A flat mica heater, 110 mm across and 4 mm thick, has to be kept pressed against the hot underside of a food warmer's well, and this plate spreads a spring's force over it. Positions are from the heater's centre. The spring sits in a steel cup, 22.7 mm across, that is welded to the plate's centre, and pushes with up to 69 N. The heater's terminal block, 26 by 12 mm, stands 8 mm out of its face, centred 34 mm to the rear. A fixed bracket straddles the stack: its two legs are 30 mm wide and their inner faces stand 62 mm to left and right. The plate must be guided by these legs, yet slide freely as the heater swells. Other parts begin 57 mm to front and rear. The heater reaches about 140 °C. 4,000 plates a year are required.

Heat and damp, but no food, make 430 stainless sufficient. It also spot-welds readily to the spring's cup. The plate is 1.21 mm thick and laser-cut, then tumbled so that no burr cuts into the mica.

A 112 mm disc covers the whole heater with 1 mm to spare. Averaged over the heater, 69 N on 9,500 mm² is 7 kPa. The plate bends a little, so the pressure is higher near the middle than at the rim; contact there is to be tested.

At each side the plate extends to 70 mm from the centre and ends in a fork round the bracket's leg. The forks have 0.4 mm of play at the leg's edges and at its inner face. That stops the plate from turning or drifting, and leaves it free to move along the legs.

A window, 26.8 by 12.8 mm, lets the terminal block through with 0.4 mm all round.

The model, in OpenSCAD:

```openscad
// Holding plate.

$fn = 96;

THICK = 1.21;
HEATER_D = 110;
BLOCK = [26, 12, 8];
BLOCK_Y = 34;
BRACKET_W = 30;
BRACKET_SPAN = 124;
EAR_L = 8;
EAR_W = 8;
GUIDE_PLAY = 0.4;

module rounded_rect(size, r) {
    offset(r = r)
        offset(delta = -r)
            square(size, center = true);
}

module ears() {
    rounded_rect([BRACKET_SPAN + 2 * EAR_L, BRACKET_W + 2 * EAR_W], 2);
}

module guides() {
    for (side = [-1, 1])
        translate([side * (BRACKET_SPAN / 2 + EAR_L - GUIDE_PLAY), 0])
            square([2 * EAR_L, BRACKET_W + 2 * GUIDE_PLAY], center = true);
}

module window() {
    translate([0, BLOCK_Y])
        rounded_rect([BLOCK[0] + 2 * GUIDE_PLAY, BLOCK[1] + 2 * GUIDE_PLAY], 1);
}

// Disc with a fork at each side that slides on the bracket's leg.
module holding_plate() {
    linear_extrude(height = THICK)
        difference() {
            union() {
                circle(d = HEATER_D + 2, $fn = 360);
                ears();
            }
            guides();
            window();
        }
}

holding_plate();
```
